This is the core of a small servo's three-part housing, 40 x 20 mm outside, 3,000 a year; heights are from the servo's floor, x from its centre. Between seams at 11.5 and 27 it joins covers with 37.8 x 17.8 pockets, clamped by M2 screws on 36 x 16, and holds a 17 mm motor (face at 24, x 10.3, 6 mm nose, two M1.6 screws on a 12.5 circle at ±55°, 3.55 mm pinion reaching 28.5) and boards at 20.7 (screws x -10, y ±5.7) and 6.55 (x 1.4, y ±6.7). Above, it carries a 6 mm bearing bore at x -10, 28.6 to 32.1, loaded to 496 N, with a 4 mm magnet hanging through it to 23.4, and 3.5 mm bushes seated at 27 (x 0.9) and 32.8 (x 9.6), the second inside a turning bell of 8.4 bore and partly over a 16.35 mm wheel at x 0.9, 27.4 to 28.2.

The lower support of every gear stands on this piece, so I mill it from 6061-T6 bar and cut the whole gear deck, with its seats, in one set-up. The deck rises 1.2 mm above the seam as a spigot, 0.02 mm smaller than the cover's pocket on each side.

The bearing sits on a post 6.008 mm across, a light press. Its 4.3 mm hole lets the magnet pass. Bending at the post's foot is 496 N x 1.75 mm / 15.7 mm³ = 55 MPa, easy for this alloy.

The high bush gets a 7.8 mm tower, 0.3 mm clear inside the bell. The large wheel runs partly under that tower and can't come in from above, so a channel 16.7 mm wide crosses the deck and the wheel slides in sideways. A 4 mm blind hole under the tower hoods the motor pinion.

The motor's 17.1 mm bore leaves 1.45 mm in each side wall, and its nose does the centring.

The model, in CadQuery:

```python
"""Middle case."""

import math
import cadquery as cq

CASE_L, CASE_W, CASE_R = 40, 20, 2
LOWER_SEAM = 11.5
UPPER_SEAM = 27
SCREW_X, SCREW_Y = 36, 16
OUTPUT_X = -10
LAST_CENTRES, MIDDLE_CENTRES, FIRST_CENTRES = 10.9, 8.7, 9.4
CENTRE_X = OUTPUT_X + LAST_CENTRES
TOWER_X, MOTOR_X = CENTRE_X + MIDDLE_CENTRES, CENTRE_X + FIRST_CENTRES
WALL = 1.1
ROOM_CORNER = 4.6
ROOM_R = 3.5
SPIGOT_PLAY, NOSE_PLAY, LEAD_IN = 0.02, 0.02, 0.3
DECK_TOP, CHANNEL_W, WINDOW_TOP = 28.2, 16.7, 28.6
TOWER_D, TOWER_TOP = 7.8, 32.8
POST_SHOULDER_D, POST_HOLE = 7.4, 4.3
LIP_H, LIP_END, LUG_START, LUG_GAP = 1, -11.5, 13.5, 8
BAY_X0, BAY_X1, BAY_W, BAY_CORNER, BAY_R = -17.4, -0.4, 16, 3.5, 2.5
SENSOR_ROOM_L, SENSOR_ROOM_W = 16, 8
NOSE_ROOM_H, PINION_HOLE_D, PINION_HOLE_TOP = 1.2, 4, 28.9
BOARD_POST_D, BOARD_SCREW_X, BOARD_SCREW_Y = 3.4, 1.4, 6.7
REST_W = 5
CASE_SCREW_HOLE = 2.2
SMALL_SCREW_D = 1.6
SMALL_SCREW_PITCH = 0.35
SMALL_SCREW_HOLE = 1.8
SMALL_TAP_DEPTH = 3.6
SMALL_DRILL_DEPTH = 4.4
MOTOR_SCREW_CIRCLE, MOTOR_SCREW_ANGLE, MOTOR_SCREW_Z, MOTOR_HEAD_ROOM = 12.5, 55, 26, 3.3
BUSH_SEAT_D = 3.5
BUSH_SEAT_DEPTH = 2.5
BEARING_BORE = 6
BEARING_W = 3.5
RING_PRESS = 0.008
RING_RELIEF = 0.2
MOTOR_D = 17
MOTOR_FACE = 24
MOTOR_PLAY = 0.1
MOTOR_NOSE_D = 6
BOARD_R = 0.6
SENSOR_TOP = 20.7
SENSOR_SCREW_Y = 5.7
SOCKET_H = 4.9
SOCKET_PLAY = 0.05
BOARD_TOP = LOWER_SEAM - SOCKET_PLAY - SOCKET_H
LOWER_BEARING_Z = WINDOW_TOP
POST_D = BEARING_BORE + RING_PRESS
POST_TOP = LOWER_BEARING_Z + BEARING_W - RING_RELIEF
CASE_SCREWS = [(x * SCREW_X / 2, y * SCREW_Y / 2) for x, y in ((-1, -1), (1, -1), (1, 1), (-1, 1))]
MOTOR_HOLES = [(MOTOR_SCREW_CIRCLE / 2 * math.cos(a), MOTOR_SCREW_CIRCLE / 2 * math.sin(a)) for a in (-math.radians(MOTOR_SCREW_ANGLE), math.radians(MOTOR_SCREW_ANGLE))]
MOTOR_SCREWS = [(MOTOR_X + x, y) for x, y in MOTOR_HOLES]
BOARD_SCREWS = [(BOARD_SCREW_X, y * BOARD_SCREW_Y) for y in (-1, 1)]
SENSOR_SCREWS = [(OUTPUT_X, y * SENSOR_SCREW_Y) for y in (-1, 1)]


def level(z):
    return cq.Workplane("XY", origin=(0, 0, z))


def room_outline(inset=0):
    """The pocket of the top and bottom cases; its corners are cut off to leave metal round the screws."""
    return (
        cq.Sketch()
        .rect(CASE_L - 2 * (WALL + inset), CASE_W - 2 * (WALL + inset))
        .vertices()
        .chamfer(ROOM_CORNER - inset * (2 - math.sqrt(2)))
        .reset()
        .vertices()
        .fillet(ROOM_R - inset)
        .reset()
    )


def deck_outline():
    """The spigot that locates the top case, parted by the channel through which the first wheel slides in."""
    return room_outline(SPIGOT_PLAY).push([(CENTRE_X, 0)]).rect(CHANNEL_W, CASE_W, mode="s").reset()


def lip_outline():
    """The lip and two lugs that locate the bottom case, before the bay and the motor bore are cut through them."""
    return (
        room_outline(SPIGOT_PLAY)
        .push([((LIP_END + LUG_START) / 2, 0)])
        .rect(LUG_START - LIP_END, CASE_W, mode="s")
        .reset()
        .push([(CASE_L / 2, 0)])
        .rect(CASE_L, LUG_GAP, mode="s")
        .reset()
    )


def rest_outline():
    """The ledge on which the control board's far end bears."""
    x0 = -CASE_L / 2 + WALL + SPIGOT_PLAY
    return (
        cq.Sketch()
        .push([((x0 + BAY_X0) / 2, 0)])
        .rect(BAY_X0 - x0, REST_W)
        .reset()
        .vertices()
        .fillet(BOARD_R)
        .reset()
    )


def bay_outline():
    """The electronics bay of the middle case."""
    return (
        cq.Sketch()
        .push([((BAY_X0 + BAY_X1) / 2, 0)])
        .rect(BAY_X1 - BAY_X0, BAY_W)
        .reset()
        .vertices("<X")
        .chamfer(BAY_CORNER)
        .reset()
        .vertices()
        .fillet(BAY_R)
        .reset()
    )


# gear deck
case = (
    level(UPPER_SEAM)
    .placeSketch(deck_outline())
    .extrude(DECK_TOP - UPPER_SEAM)
    .faces(">Z")
    .edges()
    .filter(lambda e: e.Length() < CHANNEL_W)
    .chamfer(LEAD_IN)
)
case = case.union(
    level(LOWER_SEAM).rect(CASE_L, CASE_W).extrude(UPPER_SEAM - LOWER_SEAM).edges("|Z").fillet(CASE_R)
)

# hollow post for the lower bearing
case = case.union(
    level(DECK_TOP).center(OUTPUT_X, 0).circle(POST_SHOULDER_D / 2).extrude(LOWER_BEARING_Z - DECK_TOP)
)
case = case.union(
    level(DECK_TOP)
    .center(OUTPUT_X, 0)
    .circle(POST_D / 2)
    .extrude(POST_TOP - DECK_TOP)
    .faces(">Z")
    .edges()
    .chamfer(LEAD_IN)
)

# tower for the second gear's lower bush, open toward the first wheel
case = case.union(level(DECK_TOP).center(TOWER_X, 0).circle(TOWER_D / 2).extrude(TOWER_TOP - DECK_TOP))
case = case.cut(level(UPPER_SEAM).center(CENTRE_X, 0).rect(CHANNEL_W, CASE_W).extrude(WINDOW_TOP - UPPER_SEAM))
for x, z in ((CENTRE_X, UPPER_SEAM), (TOWER_X, TOWER_TOP)):
    case = case.cut(level(z).center(x, 0).circle(BUSH_SEAT_D / 2).extrude(-BUSH_SEAT_DEPTH))

case = case.union(level(LOWER_SEAM).placeSketch(lip_outline()).extrude(-LIP_H))
case = case.union(level(LOWER_SEAM).placeSketch(rest_outline()).extrude(BOARD_TOP - LOWER_SEAM))
case = case.union(
    level(LOWER_SEAM).pushPoints(BOARD_SCREWS).circle(BOARD_POST_D / 2).extrude(BOARD_TOP - LOWER_SEAM)
)
case = case.cut(level(BOARD_TOP).placeSketch(bay_outline()).extrude(SENSOR_TOP - BOARD_TOP))
case = case.cut(
    level(SENSOR_TOP)
    .center((BAY_X0 + BAY_X1) / 2, 0)
    .rect(SENSOR_ROOM_L, SENSOR_ROOM_W)
    .extrude(MOTOR_FACE - SENSOR_TOP)
    .edges("|Z")
    .fillet(BAY_R)
)
case = case.cut(level(MOTOR_FACE).center(OUTPUT_X, 0).circle(POST_HOLE / 2).extrude(POST_TOP - MOTOR_FACE))

# motor chamber
motor_face = level(MOTOR_FACE).center(MOTOR_X, 0)
case = case.cut(
    level(MOTOR_FACE).center(MOTOR_X, 0).circle((MOTOR_D + MOTOR_PLAY) / 2).extrude(BOARD_TOP - MOTOR_FACE)
)
case = case.cut(
    level(MOTOR_FACE).center(MOTOR_X, 0).circle(MOTOR_NOSE_D / 2 + NOSE_PLAY).extrude(NOSE_ROOM_H)
)
case = case.cut(
    level(MOTOR_FACE).center(MOTOR_X, 0).circle(PINION_HOLE_D / 2).extrude(PINION_HOLE_TOP - MOTOR_FACE)
)
case = (
    case.copyWorkplane(level(DECK_TOP))
    .pushPoints(MOTOR_SCREWS)
    .cboreHole(SMALL_SCREW_HOLE, MOTOR_HEAD_ROOM, DECK_TOP - MOTOR_SCREW_Z, DECK_TOP - MOTOR_FACE)
)

case = case.cut(level(BOARD_TOP).pushPoints(BOARD_SCREWS).circle(SMALL_SCREW_D / 2).extrude(SMALL_TAP_DEPTH))
case = case.cut(
    level(BOARD_TOP)
    .pushPoints(BOARD_SCREWS)
    .circle((SMALL_SCREW_D - SMALL_SCREW_PITCH) / 2)
    .extrude(SMALL_DRILL_DEPTH)
)

# drilled and tapped through from the deck
case = (
    case.copyWorkplane(level(DECK_TOP))
    .pushPoints(SENSOR_SCREWS)
    .cboreHole(SMALL_SCREW_D, SMALL_SCREW_HOLE, DECK_TOP - SENSOR_TOP - SMALL_TAP_DEPTH, DECK_TOP - SENSOR_TOP)
)
case = (
    case.copyWorkplane(level(UPPER_SEAM))
    .pushPoints(CASE_SCREWS)
    .hole(CASE_SCREW_HOLE, UPPER_SEAM - LOWER_SEAM)
)

result = case
```
